A gripper with jaws that open 90° each is driven by this sliding piece, which carries two 5 mm hardened pins, 10 mm long, 15.5 mm either side of the centreline. From the line of those pins: with the jaws closed, the 8 mm jaw pivots are 9 mm behind and 7 mm aside, inside jaw hubs of 6.8 mm radius; with them open, the body's rear wall is 42.5 mm behind, and a 4 mm jam nut must fit in front of it. Forks in the jaws, 4.4 mm wide, admit the pins' supports. The guide grooves are 18 mm wide in the body and 18.2 mm in the cover, with 15 mm between floors. The rod pushes through a disc 3 mm thick, 12 mm over its flats, on a 9 mm neck 4.5 mm long, and needs 0.3 mm of sideways freedom. Each pin takes up to 118 N backward and as much sideways, outward with the jaws closed and inward with them open. Build 100 a year; it runs greased.

Two jobs set the shape: a block that guides and two thin arms that reach past the pivots. The block is 17.9 × 14.85 mm, for 0.1 mm of side play in the body's groove, which alone steers it. It starts 16.2 mm behind the pins, just clear of the jaw hubs when closed, and ends at 37 mm, which leaves room for neck and nut at the rear wall.

The arms are 4 mm thick to enter the forks and 8.4 mm wide, and pass the pivot pins with 0.3 mm to spare. The sideways push bends each at its root with 118 × 16.2 = 1,910 N mm, about 41 MPa.

I mill it from 16MnCr5 and case harden only the block, so that the arms stay tough round their pressed pins. Guide faces and pin holes are ground. The T-slot, 12.6 mm wide with a 9.6 mm neck, drops over the disc from above and gives the rod its 0.3 mm each way.

The part in build123d (millimetres):

```python
"""Yoke. Its block runs in the grooves of body and cover, and its arms reach past the pivots into the jaws."""

from collections import namedtuple
from math import hypot
from build123d import *

PIN_D = 5
HARD_GRIP = 0.01
LEAD = 0.3
GAP = 12
PIVOT_X = 7
GUIDE_W = 18
GUIDE_DEPTH = 1.5
GUIDE_R = 3.1
BLEND_R = 4.2
END_AF = 12
END_T = 3
END_NECK_D = 9
TEE_LIP, TEE_FLOAT, TEE_PLAY = 4, 0.3, 0.1  # the rod floats so far to each side; its end play
HEAD_W, HEAD_T = GUIDE_W - 0.1, GAP + 2 * GUIDE_DEPTH - 0.15
YOKE_ARM = 8.5
YOKE_X = PIVOT_X + YOKE_ARM
YOKE_T, YOKE_R, YOKE_FRONT, YOKE_WAIST, YOKE_BACK = 4, 4.2, 16.2, 29, 37
Version = namedtuple("Version", "length tip_w pivot_y nose back spare opening pose")
WIDE = Version(length=74, tip_w=48, pivot_y=64.5, nose=YOKE_FRONT, back=YOKE_BACK, spare=0.8, opening=90, pose=67)


def chamfered_hole(d, top, bottom, lead=LEAD):
    """A through hole about z with a lead-in at both mouths, as a cutter."""
    r = d / 2
    with BuildPart(mode=Mode.PRIVATE) as hole:
        with BuildSketch(Plane.XZ):
            Polygon((0, bottom), (r + lead, bottom), (r, bottom + lead), (r, top - lead), (r + lead, top), (0, top), align=None)
        revolve(axis=Axis.Z)
    return hole.part


def near(vertices, points):
    return [v for v in vertices if any(hypot(v.X - x, v.Y - y) < 0.01 for x, y in points)]


def pair(x, y):
    return [(x, -y), (-x, -y)]


TEE_NECK_W, TEE_W, TEE_T = END_NECK_D + 2 * TEE_FLOAT, END_AF + 2 * TEE_FLOAT, END_T + TEE_PLAY


def tee_sketch(v):
    """The T-slot that drops over the rod end."""
    with BuildSketch() as tee:
        with Locations((0, v.back)):
            Rectangle(TEE_NECK_W, 2 * TEE_LIP)
        with Locations((0, v.back - TEE_LIP - TEE_T / 2)):
            Rectangle(TEE_W, TEE_T)
    return tee.sketch


def yoke_block_sketch():
    with BuildSketch() as block:
        with Locations((0, YOKE_FRONT)):
            Rectangle(HEAD_W, YOKE_BACK - YOKE_FRONT, align=(Align.CENTER, Align.MIN))
        fillet(block.vertices().group_by(Axis.Y)[0], GUIDE_R)
    return block.sketch


def yoke_sketch():
    inner, outer, side = YOKE_X - YOKE_R, YOKE_X + YOKE_R, HEAD_W / 2
    bends = [(inner, YOKE_FRONT), (outer, YOKE_FRONT + YOKE_R / 2), (side, YOKE_WAIST)]
    with BuildSketch() as yoke:
        with BuildLine():
            Polyline((outer, 0), *bends[1:], (side, YOKE_BACK), (0, YOKE_BACK), (0, YOKE_FRONT), bends[0], (inner, 0))
            RadiusArc((inner, 0), (outer, 0), -YOKE_R)
        make_face()
        fillet(near(yoke.vertices(), bends), BLEND_R)
        mirror(about=Plane.YZ)
    return yoke.sketch


with BuildPart() as yoke:
    extrude(yoke_sketch(), YOKE_T / 2, both=True)
    extrude(yoke_block_sketch(), HEAD_T / 2, both=True)
    extrude(tee_sketch(WIDE), HEAD_T, both=True, mode=Mode.SUBTRACT)
    for x, y in pair(YOKE_X, 0):
        add(Pos(x, y) * chamfered_hole(PIN_D - HARD_GRIP, YOKE_T / 2, -YOKE_T / 2), mode=Mode.SUBTRACT)

result = yoke.part
```
